Sliding blade for the main stage of an oil-sealed vacuum pump, two a pump, 6,000 a year.

- The iron stage is 80 mm long with a 60 mm bore. The rotor, 49.94 mm across, turns 5 mm off the bore's centre at 1,500 rpm.
- Two blades lie opposite each other in one slot, 8 mm wide, through the rotor. Their tips must follow the bore.
- Between their backs stand two springs, 4.5 mm outside, 20 mm either side of mid-length. Each has a guide pin 3 × 26 mm inside it.
- Up to 1 bar acts across the exposed part.
- Oil film, 70 °C. Keep about 0.06 mm of end play when hot.

The blade must slide on iron and steel with little oil, and be light. Phenolic laminate does that, and strip is easily milled to shape.

It is 22 mm high. At full reach 10 mm stands out and 12 mm stays guided in the slot. One bar on the exposed part bends it with only about 0.5 MPa. The thickness is 7.9 mm, for 0.1 mm of play.

The tip has a 10 mm radius, so its contact line can wander as the blade leans against the eccentric bore without reaching an edge.

Laminate grows more than iron in hot oil. I take 0.1% off the length as well as the end play, giving 79.86 mm.

Spring holes are 4.8 mm wide and 6 mm deep. When the backs come closest, 14.7 mm apart, the hole floors are still 26.7 mm apart, so the 26 mm pins never jam.

The part in FreeCAD (millimetres):

```python
"""First vane."""

import math

import FreeCAD as App
import Part
from FreeCAD import Vector

SLOT_PLAY = 0.1
FIRST_L = 80
FIRST_STATIONS = (-20, 20)
END_PLAY = 0.06
VANE_T = 8
VANE_H = 22
VANE_TIP_R = 10
VANE_GROWTH = 0.001
SPRING_HOLE = 4.8
SPRING_DEEP = 6


def bore(shape, start, way, d, depth):
    return shape.cut(Part.makeCylinder(d / 2, depth, start, way))


def vane_length(stage):
    """Laminate grows more than iron in hot oil."""
    return stage * (1 - VANE_GROWTH) - END_PLAY


length = FIRST_L
stations = FIRST_STATIONS

x0 = -vane_length(length) / 2
y = (VANE_T - SLOT_PLAY) / 2
shoulder = VANE_H - VANE_TIP_R + math.sqrt(VANE_TIP_R**2 - y**2)

foot_left = Vector(x0, -y, 0)
foot_right = Vector(x0, y, 0)
tip_right = Vector(x0, y, shoulder)
tip_left = Vector(x0, -y, shoulder)

profile = Part.Wire([
    Part.LineSegment(foot_left, foot_right).toShape(),
    Part.LineSegment(foot_right, tip_right).toShape(),
    Part.Arc(tip_right, Vector(x0, 0, VANE_H), tip_left).toShape(),
    Part.LineSegment(tip_left, foot_left).toShape(),
])
blade = Part.Face(profile).extrude(Vector(vane_length(length), 0, 0))
for x in stations:
    blade = bore(blade, Vector(x, 0, 0), Vector(0, 0, 1), SPRING_HOLE, SPRING_DEEP)

result = blade
Part.show(result)
```
